Fruit is pressed in this front housing of a hand-cranked juicer, and users want to see it. Distances run forward from the barrel's front face: the barrel's 49.6 mm spigot carries an O-ring 46 × 2 at −2.3 mm on a 46.4 mm groove floor, and a locking ring of clear plastic, 55.2 mm in bore with its front face at −1.0 mm, must hold the part against 650 N. The ring locks on the barrel's lugs, 54.8 mm across with their front at −4.6 mm; a key in its bore, 3 mm wide and 1.2 mm high, from −4.4 to −2.4 mm and 22° to the left of the bottom as seen from the front, sets it on the part for welding. The left-handed auger measures 42.2 mm across at 19.7, 38.2 at 23.2 and 14.2 at 50.2 mm, then an 8 mm tip, which needs a bearing, runs to 68.2 mm; a curved strainer, 0.38 mm thick on a 21.5 mm radius over 150°, with eight 2.5 mm margin holes, covers 4.7 to 24.7 mm underneath. Juice falls into a cup 57.9 mm wide, centred at 11.2 mm, its rim 40.5 mm below the axis; a pulp cap with a 20 × 3 thread, 14.1 mm nozzle and O-ring 17 × 2 closes the front. It meets acid and 60 °C water; 100,000 yearly.

Clear copolyester shows the fruit and welds to the ring. The part is moulded over the strainer, which lies flush in the bore; plastic fills its eight holes and holds it.

The socket is 49.84 mm in bore and squeezes the O-ring from 2 to 1.7 mm, 15 %. Outside it a step 0.12 mm oversize a side melts into the locking ring during ultrasonic welding.

The bore follows the auger. Twelve spiral ribs, 0.9 mm high at the wide end and fading toward the nose, wind against the auger's hand and keep pulp from turning with it. Four staves in the nose leave an 8.24 mm bearing for the tip, and pulp passes between them.

The chute has 2 mm walls and ends 32 mm below the axis, 8.5 mm above the cup. The threaded nose has a groove for the cap's O-ring.

The model, in CadQuery:

```python
"""Nose cone. The auger's axis is x, the nose points to -x and z is up; the barrel's front face, from which the brief measures, is at x = -11.8."""

from math import cos, pi, radians, sin, tan
import cadquery as cq

PLAY = 0.2
DRAFT = 0.6
BORE_R = (21.7, 21.1)
SPIGOT_R = 24.8
LUG_X, LUG_R = (-7.2, -3.8), 27.4
FLUTE_R, FLUTE_DEEP = 2, 0.4  # lengthwise grooves that keep the fruit from turning
RUN = 0.12
SEAL_GROOVE = (2.6, 1.7)
COLLAR_X, COLLAR_R, LEDGE_X = (-14, -0.4), 29.3, -12
SEAM_X = -10.8  # the locking ring is moulded by itself and welded on here, so that its tracks for the barrel's lugs are closed
KEY, KEY_ANGLE = (2, 2.4, 3), 292  # sets the ring on the cone for welding
MOUTH_R = 25.3
CONE_R, SHOULDER_X, NECK_X, NECK_R, NOSE_X = 25, -34, -62.5, 11.5, -82.5
CONE_BORE, NOSE_BORE, BELLY = 21.5, 7.3, (-49, 14.8, 900)  # the taper between them is slightly bellied
STAVES, STAVE_X, STAVE_W = 4, (-64.5, -68, -76), 2.2  # ribs in the nose are the tip's bearing and keep the pulp from turning: foot, land and end
CONE_ROOM = [(LEDGE_X, BORE_R[0]), (SHOULDER_X, CONE_BORE), BELLY, (STAVE_X[0], NOSE_BORE), (STAVE_X[2], NOSE_BORE - 0.1), (NOSE_X, NOSE_BORE)]
SPIRALS, SPIRAL_X, SPIRAL_H, SPIRAL_TWIST = 12, (-35, -60), 0.9, 48
SPIRAL_GROOVE = 0.22  # outside, over each rib
CHUTE_X, CHUTE_HALF, CHUTE_DROP, CHUTE_WALL = (-38.5, -18), 20.5, 32, 2
STRAINER_X, STRAINER_T, STRAINER_ARC, SIEVE_X = (-36.5, -16.5), 0.38, 150, (SHOULDER_X, -20)  # moulded into the cone, flush with its bore
ANCHOR_D, ANCHORS, ANCHOR_PITCH = 2.5, 4, 4.5  # the cone's wall keys through a row of holes in each margin
THREAD_R = 10
THREAD_ROOT = 9.3
THREAD_PITCH = 3
THREAD_LAND = 1
THREAD_FLANK = 30
GROOVE_X = -68
GROOVE_R = 8.8
TIP_R = 4
WELD_MELT = 0.12
TRACK_X, TRACK_R = LUG_X[0] - PLAY, LUG_R + PLAY


def outline(*corners):
    """A face within corners (u, v) or (u, v, radius)."""
    points = [c[:2] for c in corners]
    sketch = cq.Sketch().polygon([*points, points[0]])
    for c in corners:
        if len(c) > 2:
            sketch = sketch.reset().vertices(cq.selectors.NearestToPointSelector((*c[:2], 0))).fillet(c[2])
    return sketch.reset()


def turned(*corners):
    """A body of revolution: corners (x, r) about X."""
    return cq.Workplane("XZ").placeSketch(outline(*corners)).revolve(360, (0, 0, 0), (1, 0, 0))


def radius_at(rows, x):
    """The radius at x of a profile whose rows (x, r) run toward the nose."""
    (x0, r0, *_), (x1, r1, *_) = next(pair for pair in zip(rows, rows[1:]) if x >= pair[1][0])
    return r0 + (r1 - r0) * (x - x0) / (x1 - x0)


def groove(x, r, bottom):
    """Corners (x, r) of an O-ring's groove, from front to rear."""
    front, back = x - SEAL_GROOVE[0] / 2, x + SEAL_GROOVE[0] / 2
    return [(front, r), (front, bottom, 0.3), (back, bottom, 0.3), (back, r)]


def sector(r0, r1, a0, a1):
    """The part of a ring between two angles."""
    rays = [(4 * r1 * cos(radians(a)), 4 * r1 * sin(radians(a))) for a in (a0, (a0 + a1) / 2, a1)]
    return cq.Sketch().circle(r1).circle(r0, mode="s").polygon([(0, 0), *rays, (0, 0)], mode="i")


def thread(root, crest, phase, start, end):
    """A right-hand ridge about Z from radius root to radius crest, between two heights; it crosses +X at the height phase."""
    foot, land = root - 0.2, THREAD_LAND / 2
    half = land + (crest - foot) * tan(radians(THREAD_FLANK))
    path = cq.Wire.makeHelix(THREAD_PITCH, end - start, root, center=cq.Vector(0, 0, start))
    return (
        cq.Workplane("XZ")
        .polyline([(foot, start - half), (crest - 0.02, start - land), (crest + 0.02, start + land), (foot, start + half)])
        .close()
        .sweep(path, isFrenet=True)
        .rotate((0, 0, 0), (0, 0, 1), 360 * (start - phase) / THREAD_PITCH)
    )


def flutes(x0, r0, x1, r1, angles):
    """Round ridges on a bore's core, which leave shallow grooves along it."""
    ridge = cq.Solid.makeLoft([
        cq.Workplane("YZ", origin=(x, r + FLUTE_DEEP - FLUTE_R, 0)).circle(FLUTE_R).val()
        for x, r in ((x0, r0), (x1, r1))
    ])
    return cq.Workplane().newObject([ridge.rotate((0, 0, 0), (1, 0, 0), a) for a in angles])


def spirals(inner_at, land, foot, high):
    """Ridges that wind round the cone; inner_at(x, share of the way) is that of their narrow inner side."""
    sections = []
    for k in range(6):
        x = SPIRAL_X[0] + (SPIRAL_X[1] - SPIRAL_X[0]) * k / 5
        r = inner_at(x, k / 5)
        section = (
            cq.Workplane("YZ", origin=(x, 0, 0))
            .polyline([(r, -land / 2), (r + high, -foot / 2), (r + high, foot / 2), (r, land / 2)])
            .close()
            .val()
        )
        sections.append(section.rotate((0, 0, 0), (1, 0, 0), -SPIRAL_TWIST * k / 5))
    ridge = cq.Solid.makeLoft(sections)
    return cq.Workplane().newObject([ridge.rotate((0, 0, 0), (1, 0, 0), 360 * k / SPIRALS) for k in range(SPIRALS)])


def strainer_blank(thickness=STRAINER_T, x=STRAINER_X):
    ring = sector(CONE_BORE, CONE_BORE + thickness, -90 - STRAINER_ARC / 2, -90 + STRAINER_ARC / 2)
    return cq.Workplane("YZ", origin=(x[0], 0, 0)).placeSketch(ring).extrude(x[1] - x[0])


def cone_bore():
    """The room in the cone, with its spiral ribs, the nose's staves, the strainer's seat and the O-ring's socket."""
    ribs = spirals(lambda x, share: radius_at(CONE_ROOM, x) - SPIRAL_H + (SPIRAL_H + 0.2) * share**3, 0.6, 5.2, 1.3)
    bars = (
        cq.Workplane("YZ", origin=(STAVE_X[2], 0, 0))
        .polarArray(NOSE_BORE, 45, 360, STAVES)
        .rect(8, STAVE_W + 0.2)
        .extrude(15, taper=1)
    )
    staves = turned(
        (STAVE_X[0] + 0.5, NOSE_BORE + 0.5), (STAVE_X[1], TIP_R + RUN), (STAVE_X[2], TIP_R + RUN), (STAVE_X[2], NOSE_BORE + 0.5)
    ).intersect(bars)
    socket = SPIGOT_R + RUN
    return (
        turned((NOSE_X, 0), *CONE_ROOM[::-1], (LEDGE_X, socket), (TRACK_X - 0.9, socket), (TRACK_X, MOUTH_R), (TRACK_X, 0))
        .cut(ribs)
        .cut(staves)
        .cut(strainer_blank(1, (SHOULDER_X, LEDGE_X)))
        .union(flutes(LEDGE_X, BORE_R[0], SHOULDER_X + 1, CONE_BORE, range(0, 181, 36)))
    )


def chute(inset, taper):
    section = (
        cq.Sketch()
        .rect(CHUTE_X[1] - CHUTE_X[0] - 2 * inset, 2 * (CHUTE_HALF - inset))
        .vertices()
        .fillet(1.5 - inset / 3)
        .reset()
    )
    return (
        cq.Workplane("XY", origin=(sum(CHUTE_X) / 2, 0, -CHUTE_DROP))
        .placeSketch(section)
        .extrude(CHUTE_DROP - 8, taper=taper)
    )


def collar_key(play=0):
    return (
        cq.Workplane("XY", origin=(TRACK_X - (KEY[0] + play) / 2, TRACK_R, 0))
        .box(KEY[0] + play, KEY[1] + 2 * play, KEY[2] + 2 * play)
        .rotate((0, 0, 0), (1, 0, 0), KEY_ANGLE)
    )


def cone_body():
    spout, taper = chute(CHUTE_WALL, DRAFT), (CONE_R - NECK_R) / (SHOULDER_X - 1 - NECK_X)
    grooves = spirals(lambda x, _: NECK_R + taper * (x - NECK_X) - SPIRAL_GROOVE, 0.9, 2.5, 0.8)
    seal, step = groove(GROOVE_X, THREAD_R, GROOVE_R), TRACK_R + WELD_MELT
    land = seal[0][0] - 1
    nose = [(NOSE_X, THREAD_ROOT), (land, THREAD_ROOT), (land, THREAD_R), *seal, (NECK_X, THREAD_R)]
    flange = [(COLLAR_X[0], CONE_R, 0.5), (COLLAR_X[0] + 0.3, COLLAR_R - 0.2, 2), (SEAM_X, COLLAR_R - 0.2), (SEAM_X, step), (TRACK_X - 1, step), (TRACK_X, TRACK_R - PLAY)]
    ridge = thread(THREAD_ROOT, THREAD_R, THREAD_PITCH / 2, 1.2, land - NOSE_X - 1.2)
    nose_end = cq.Location(cq.Plane.named("YZ", (NOSE_X, 0, 0)))
    behind = cq.Workplane("XY", origin=(SIEVE_X[0], 0, 0)).box(100, 100, 100, centered=(False, True, True))
    return (
        turned((NOSE_X, 0), *nose, (NECK_X, NECK_R), (SHOULDER_X - 1, CONE_R, 20), *flange, (TRACK_X, 0))
        .cut(grooves)
        .union(cq.Workplane(obj=ridge.val().moved(nose_end)))
        .union(chute(0, -DRAFT).cut(spout))
        .cut(cone_bore())
        .cut(spout.intersect(behind))
        .cut(collar_key(0.1))
    )


def anchor_holes():
    arc = radians(STRAINER_ARC / 2) * CONE_BORE - ANCHOR_D
    return [(ANCHOR_D, sum(STRAINER_X) / 2 + (i - (ANCHORS - 1) / 2) * ANCHOR_PITCH, side * arc) for side in (-1, 1) for i in range(ANCHORS)]


def pierced(holes):
    r = CONE_BORE + STRAINER_T / 2
    sheet = strainer_blank()
    for d, x, s in holes:
        pin = cq.Workplane("XY", origin=(x, 0, -r)).cylinder(2, d / 2)
        sheet = sheet.cut(pin.rotate((0, 0, 0), (1, 0, 0), s / r * 180 / pi))
    return sheet


result = cone_body().cut(pierced(anchor_holes()))
```
